Please design the seal between a robot joint's housing and its plastic cap. The housing is a tube of 208 mm outside diameter with a 5 mm wall, cut off at 11° from square. The cap has the same outline, but a wall of only 3 mm, and lands on that slanted face. Its screw bosses rest on posts, which leave a gap of about 2.1 mm between the two.

Cardboard dust and splashes must stay out, to IP54. There is no pressure and no motion. The cap comes off for service, and the seal should come away with it. The screws are small, so the seal must not push hard. We need 240 a year.

A tube cut at 11° shows an ellipse, so a round ring would run off the wall. The gasket is stretched along one axis by 1 / cos 11° = 1.019: its outside is 211.3 × 207.4 mm. The inner edge follows the inside of the wall, and the ring is 4.7 mm wide on the short axis. The cap's thinner wall covers only the outer 3 mm or so: that band is glued and pressed, and does the sealing, while the rest lies free on the housing's wall.

Closed-cell foam suits a gap set by posts rather than by screw force: it fills the unevenness of a moulded cap with little pressure. A sheet of 3 mm is pressed to about 2.1 mm, or by 30%.

It is cut flat from sheet, with no holes, since the screws lie inside the ring. Gluing it to the cap keeps it in place when the joint is opened.

CAD program (FreeCAD, mm):

```python
"""Large gasket."""

import math
import FreeCAD as App
import Part
from FreeCAD import Vector

d = 208
wall = 5
slant = 11
CAP_FOAM = 3

stretch = 1 / math.cos(math.radians(slant))


def oval(r):
    edge = Part.Ellipse(Vector(0, 0, 0), r * stretch, r).toShape()
    return Part.Face(Part.Wire([edge])).extrude(Vector(0, 0, CAP_FOAM))


result = oval(d / 2 - 0.3).cut(oval(d / 2 - wall))
Part.show(result)
```
